A drone's pilot camera needs a housing on the front of the body. Measure from the middle of the flat bow face, 60 mm below the deck's top. Above z = 46 mm the bow leans back by 62 degrees.

Requirements:
- Two M3 inserts in the bow at x = ±42, z = 34 mm, with heads 1 mm proud. Screws go in from the front.
- Camera barrel 14 mm in diameter and 10 mm long, on x = 0, z = 21 mm, with its lens front 27 mm ahead of the bow. A 19 x 19 x 10 mm case follows behind the barrel. It is put in from the rear and glued, and its view must stay free.
- The canopy's edge runs 12 mm ahead of the bow as far as x = ±42, then back to 15 mm behind it at x = ±60, and forward again towards 2 mm behind it at x = ±80. Leave a fine, even gap.
- Brackets at x = ±26 mm stand up to 11 mm before the bow and reach z = -2 mm.
- Rain, sunlight and light knocks; 300 a year.

Sun and knocks point to ASA, and a hollow with built-in bosses suits injection moulding. The cap draws off along the flight direction, so its sides have 3 degrees of draft and its floor 8 degrees. The floor also stays above the brackets.

The wall is 2.4 mm, less where shallow panels are sunk into it. Two deep screw wells, 6.2 mm wide at the head, run back to the insert heads, so the screws bear on solid bosses and don't bend the thin face. Inside corners at the bosses' roots are rounded by 0.8 mm.

The camera sits in a sleeve with a bore of 14.2 mm, which leaves 0.1 mm a side for glue and holds the barrel straight. A conical collar surrounds the lens but stops 0.5 mm behind its front, out of view. The rear is open, so the square case and its lead go in from behind. The skin ends at the canopy's seam. The cap's edge is set back by 0.15 mm square to the seam, and the canopy's designer is asked to set back the canopy's edge in the same way, so that an even gap of 0.3 mm is left between the two. Set back along the flight direction, the edges would leave 0.3 mm in front but only 0.17 mm where the seam slants back from x = ±42 to ±60.

The model, in build123d:

```python
"""Nose cap. The origin lies 176 mm behind the brief's, at the same height; the nose points to -y, and z is up."""

import functools
import math
from build123d import *

HUB_Z = 570
DIHEDRAL = 5
ARMS = 6
HULL_R = 7
BELLY_Z, DECK_Z, BOW_Y = -20, 60, -176
HULL_FACETS = [((0, 0, BELLY_Z), 0, -90), ((0, 0, DECK_Z), 0, 90), ((137, 0, 0), 0, 0), ((122, 0, 53), 0, 65),
               ((137, -90, 0), -39, 0), ((98, -117, 63), -41, 42), ((0, BOW_Y, 0), -90, 0), ((0, BOW_Y, 46), -90, 62),
               ((137, 95, 0), 35, 0), ((124, 92, 53), 35, 60), ((0, 174, 0), 90, 0), ((0, 166, 53), 90, 60)]
STUB_D, STUB_END, STUB_BLEND = 43, 244, 5
SIDE_ROUND, CORNER_ROUND = 211, 222  # where the stubs have become round
STUB_TOP, SIDE_STUB_R = 42, 8
SIDE_STUB = [(120, 60), (151, 56.5), (194, 50)]  # x, width
RIDGE_W, RIDGE_H = 6, 0.8  # along the flanks of the side stubs
CORNER_STUB = [(140, 76, 58, 11), (198, 56, 50, 11)]  # distance along the arm, width, height, corner radius
PAD_GAP = 1.5
SKIN, SKIN_GAP = 2, 0.3
RIDGE_R = 1.2
RIB_R = 0.8
CROWN_R = 640
CROWN = [(-215, 46), (-170, 69), (-125, 88), (-80, 99.5), (-35, 104), (10, 105), (55, 103.5), (100, 100), (145, 96), (190, 91)]  # y, height
FLANK = ((122, 0, 57), 0, 50)
CANOPY_FACETS = [FLANK, ((40, -204, 49.5), -50, 57), ((122, -95, 56), -17, 54), ((123, 90, 58), 18, 41)]
SEAM = [(42, -188), (60, -161), (80, -174)]
WELL_D, WELL_FLOOR = 6.2, 2
NOSE_FACE = ((0, -205, 50), -90, -8)
NOSE_FACETS = [NOSE_FACE, ((40, -204, 50), -55, -9), ((68, -172, 30), -3, 0), ((0, -198, 4), -90, -82), ((0, 0, 120), 0, 90), ((0, -140, 0), 90, 0)]
NOSE_SCREWS = [(42, 34), (-42, 34)]  # x, z
LENS_D, LENS_HOLE, LENS_Z, LENS_Y = 14, 14.2, 21, -203
SKID_X = 345
SLEEVE_D = 25
SPLAY, LEG_L = 18, 570.5
GNSS_X = 173
NUT_HEAD_T = 1
CLEAR = {3: 3.4, 4: 4.5, 5: 5.5}


def sin(angle):
    return math.sin(math.radians(angle))


def cos(angle):
    return math.cos(math.radians(angle))


def tan(angle):
    return math.tan(math.radians(angle))


def both_sides(half):
    """A closed outline from its right half, which runs from front to rear."""
    return [*half, *[(-x, y) for x, y in reversed(half) if x]]


def facet_plane(facet, inset=0, side=1):
    (x, y, z), azimuth, elevation = facet
    normal = Vector(side * cos(elevation) * cos(azimuth), cos(elevation) * sin(azimuth), sin(elevation))
    return Plane(Vector(side * x, y, z) - normal * inset, z_dir=normal)


def facet_planes(facets, inset):
    return [facet_plane(f, inset, side) for f in facets for side in ((1, -1) if abs(cos(f[1]) * cos(f[2])) > 0.01 else (1,))]


@functools.cache
def faceted(facets, radius, inset=0):
    """The convex body within the facets, all edges rounded."""
    with BuildPart() as body:
        Box(600, 600, 400)
        for plane in facet_planes(facets, radius):
            split(bisect_by=plane, keep=Keep.BOTTOM)
        offset(amount=radius - inset, kind=Kind.ARC)
    return body.part


def inset_outline(points, by):
    """An anticlockwise polygon with each side moved inward."""
    moved = []
    for before, here, after in zip([points[-1], *points], points, [*points[1:], points[0]]):
        a, b = ((Vector(q) - Vector(p)).normalized().rotate(Axis.Z, 90) for p, q in ((before, here), (here, after)))
        moved.append(tuple(Vector(here) + (a + b) * (by / (1 + a.dot(b))))[:2])
    return moved


def turned(points):
    """The section (radius, z) of a round piece."""
    with BuildSketch(Plane.XZ, mode=Mode.PRIVATE) as section:
        Polygon(*points, align=None)
    return section.sketch.faces()[0]


HUB = Pos(0, 0, HUB_Z)
ARM_AXES = [Rot(0, 0, 360 / ARMS * k) * Rot(0, -DIHEDRAL, 0) for k in range(ARMS)]
SIDES = [Rot(0, 0, 0), Rot(0, 0, 180)]
LEGS = [side * Pos(SKID_X, 0, SLEEVE_D / 2) * Rot(0, -SPLAY, 0) for side in SIDES]
LEG_PADS = [HUB.inverse() * leg * Pos(0, 0, LEG_L) for leg in LEGS]
GNSS_PADS = [side * Pos(GNSS_X, 0, STUB_TOP + PAD_GAP) for side in SIDES]
BOW_NUTS = [Pos(x, BOW_Y, z) * Rot(90, 0, 0) for x, z in NOSE_SCREWS]
STUB_ROOFS, STUB_FLOORS = ([pad * Pos(0, 0, -PAD_GAP) for pad in pads] for pads in (GNSS_PADS, [pad * Rot(180, 0, 0) for pad in LEG_PADS]))


def hull(inset=0):
    return faceted(tuple(HULL_FACETS), HULL_R, inset)


def stub_outline(plane, width, height, radius):
    """Four flats and four corner arcs. With no width given it is a circle in the same eight pieces."""
    if width:
        a, b, r = width / 2 - radius, height / 2 - radius, radius
        quarter = [(a + r, 0), (a + r, b), (a + r * cos(45), b + r * sin(45)), (a, b + r)]
    else:
        quarter = [(radius * cos(t), radius * sin(t)) for t in (0, 18, 45, 72)]
    top = (0, height / 2 if width else radius)
    half = [*quarter, top, *[(-x, y) for x, y in quarter[:0:-1]]]
    points = [plane.from_local_coords(p) for p in [*half, *[(-x, -y) for x, y in half]]]
    runs = [[points[(i + j) % 16] for j in range(3)] for i in range(1, 16, 2)]
    return Wire([Edge.make_line(p, r) if width and i % 2 else Edge.make_three_point_arc(p, q, r) for i, (p, q, r) in enumerate(runs)])


def stub(side, inset):
    """An arm stub along +x. The two side stubs are flat on top for the antenna and square to the leg below."""
    across = Plane(ARM_AXES[0] * Location(Plane.YZ))
    if side:
        pad, rows = STUB_FLOORS[0].position, []
        for x, width in SIDE_STUB:
            low = pad.Z + (max(x, SIDE_STUB[1][0]) - pad.X) * tan(SPLAY) + inset / cos(SPLAY)
            rows.append((Plane.YZ.shift_origin((0, 0, (low + STUB_TOP - inset) / 2)).offset(x), width - 2 * inset, STUB_TOP - inset - low, SIDE_STUB_R - inset))
    else:
        rows = [(across.offset(s), width - 2 * inset, height - 2 * inset, radius - inset) for s, width, height, radius in CORNER_STUB]
    rows += [(across.offset(s), 0, 0, STUB_D / 2 - inset) for s in (SIDE_ROUND if side else CORNER_ROUND, STUB_END - inset)]
    return Solid.make_loft([stub_outline(*row) for row in rows], ruled=True)


def stub_ridge(flank):
    """The crease along one flank of a side stub, at the height of the arm's axis."""
    rows = [(x / cos(DIHEDRAL), width / 2) for x, width in SIDE_STUB] + [(SIDE_ROUND, STUB_D / 2), (STUB_END - 1, STUB_D / 2)]
    return Solid.make_loft([Wire.make_polygon([(ARM_AXES[0] * Pos(s, flank * (half + out), z)).position for out, z in ((-RIDGE_H, RIDGE_W), (RIDGE_H, 0), (-RIDGE_H, -RIDGE_W))])
                            for s, half in rows], ruled=True)


@functools.cache
def fuselage_form(inset=0, arms=range(ARMS)):
    with BuildPart() as form:
        add(hull(inset))
        for k in arms:
            body, arm = form.part, stub(k % 3 == 0, inset).rotate(Axis.Z, 360 / ARMS * k)
            add(arm)
            fillet(new_edges(body, arm, combined=form.part), STUB_BLEND + inset)
        if not inset:
            add([stub_ridge(flank).moved(side) for side in SIDES for flank in (1, -1)])
    return form.part


def crowned(y, half, top, reach, flare=0):
    """A cross-section at y: an arc of the crown's radius, and two sides that run up or down by reach."""
    edge = top - half ** 2 / (2 * CROWN_R)
    arc = Edge.make_three_point_arc((half, y, edge), (0, y, top), (-half, y, edge))
    return Wire([arc, *Wire.make_polygon([(-half, y, edge), (-half - flare, y, edge + reach), (half + flare, y, edge + reach), (half, y, edge)], close=False).edges()])


@functools.cache
def dome(inset=0):
    """The skin that canopy and nose cap share: a crowned top, cut by the flank and shoulder facets."""
    rises = [(b[1] - a[1]) / (b[0] - a[0]) for a, b in zip([CROWN[0], *CROWN], [*CROWN[1:], CROWN[-1]])]
    with BuildPart() as body:
        add(Solid.make_loft([crowned(y, 150, z - inset * math.hypot(1, rise), -z - 10) for (y, z), rise in zip(CROWN, rises)]))
        for plane in facet_planes(CANOPY_FACETS, inset):
            split(bisect_by=plane, keep=Keep.BOTTOM)
        tops = [f for f in body.faces() if f.normal_at().Z > 0.3]
        fillet([e for e in body.edges() if sum(e in f.edges() for f in tops) == 2], 8 - inset)
    return body.part


def ahead_of_seam(gap):
    """What lies ahead of the seam, with its edge moved back by the gap, square to the seam."""
    with BuildPart() as region:
        with BuildSketch():
            Polygon(*inset_outline(both_sides([(SEAM[-1][0], -260), *reversed(SEAM)]), -gap), align=None)
        extrude(amount=150, both=True)
    return region.part


def screw_well(depth):
    """The hole of a sunk screw, from the seat of its boss upward."""
    return revolve(turned([(0, -1), (CLEAR[3] / 2, -1), (CLEAR[3] / 2, WELL_FLOOR), (WELL_D / 2, WELL_FLOOR), (WELL_D / 2 + depth * tan(1), depth), (0, depth)]), Axis.Z, mode=Mode.PRIVATE)


def screw_boss(depth):
    return Solid.make_cone(WELL_D / 2 + 1.4, WELL_D / 2 + 1.4 + depth * tan(1), depth)


@functools.cache
def nose_form(inset=0):
    with BuildPart() as form:
        add(faceted(tuple(NOSE_FACETS), 6, inset))
        before = form.part
        add(dome(inset), mode=Mode.INTERSECT)
        if inset:
            fillet(new_edges(before, dome(inset), combined=form.part), RIDGE_R)
    return form.part


LENS = Pos(0, LENS_Y, LENS_Z) * Rot(90, 0, 0)


def nose_relief():
    """What is sunk into the nose from the front: face panel round the lens's hood, light slot and cheek scoops."""
    face, cuts = facet_plane(NOSE_FACE), []
    panels = [(face, [(-25, 9), (-20, 9), (-7, 33), (7, 33), (20, 9), (25, 9), (34, 45), (-34, 45)], 0.7), (face, [(-26, 39), (26, 39), (26, 42), (-26, 42)], 1.2)]
    panels += [(facet_plane(NOSE_FACETS[1], 0, side), [(side * x, z) for x, z in [(44, 10), (58, 12), (61, 42), (51, 42)]][::side], 0.7) for side in (1, -1)]
    for plane, outline, depth in panels:
        rings = [Wire.make_polygon([Axis((x, 0, z), (0, 1, 0)).intersect(plane.offset(out)) for x, z in inset_outline(outline, by)]) for out, by in ((1, -0.5), (-depth, 0.5))]
        cuts.append(Solid.make_loft(rings, ruled=True))
    return cuts


def nose_room():
    """The hollow behind the nose, less the screw bosses and the camera's sleeve."""
    bosses = [*[screw_boss(30).moved(at * Pos(0, 0, NUT_HEAD_T)) for at in BOW_NUTS], Solid.make_cone(LENS_D / 2 + 1.5, LENS_D / 2 + 1.8, 10).moved(LENS * Pos(0, 0, -10))]
    with BuildPart() as room:
        add(nose_form(SKIN + 0.4))
        before = room.part
        add(bosses, mode=Mode.SUBTRACT)
        fillet(new_edges(before, *bosses, combined=room.part), RIB_R)
    return room.part


def nose_holes():
    return [*[screw_well(32).moved(at * Pos(0, 0, NUT_HEAD_T)) for at in BOW_NUTS], Solid.make_cylinder(LENS_HOLE / 2, 14).moved(LENS * Pos(0, 0, -11))]


def nose_outside():
    with BuildPart() as form:
        add(nose_form())
        add(nose_relief(), mode=Mode.SUBTRACT)
        add(Solid.make_cone(LENS_D / 2 + 4.8, LENS_D / 2 + 1.2, 5).moved(LENS * Pos(0, 0, -5.5)))  # lens bezel
    return form.part


with BuildPart() as cap:
    add(nose_outside())
    add([nose_room(), fuselage_form(-SKIN_GAP, (4, 5))], mode=Mode.SUBTRACT)
    add(ahead_of_seam(-SKIN_GAP / 2) + nose_form(2 * SKIN), mode=Mode.INTERSECT)  # the skin ends at the seam, and the bosses reach past it
    add(nose_holes(), mode=Mode.SUBTRACT)

result = cap.part
```
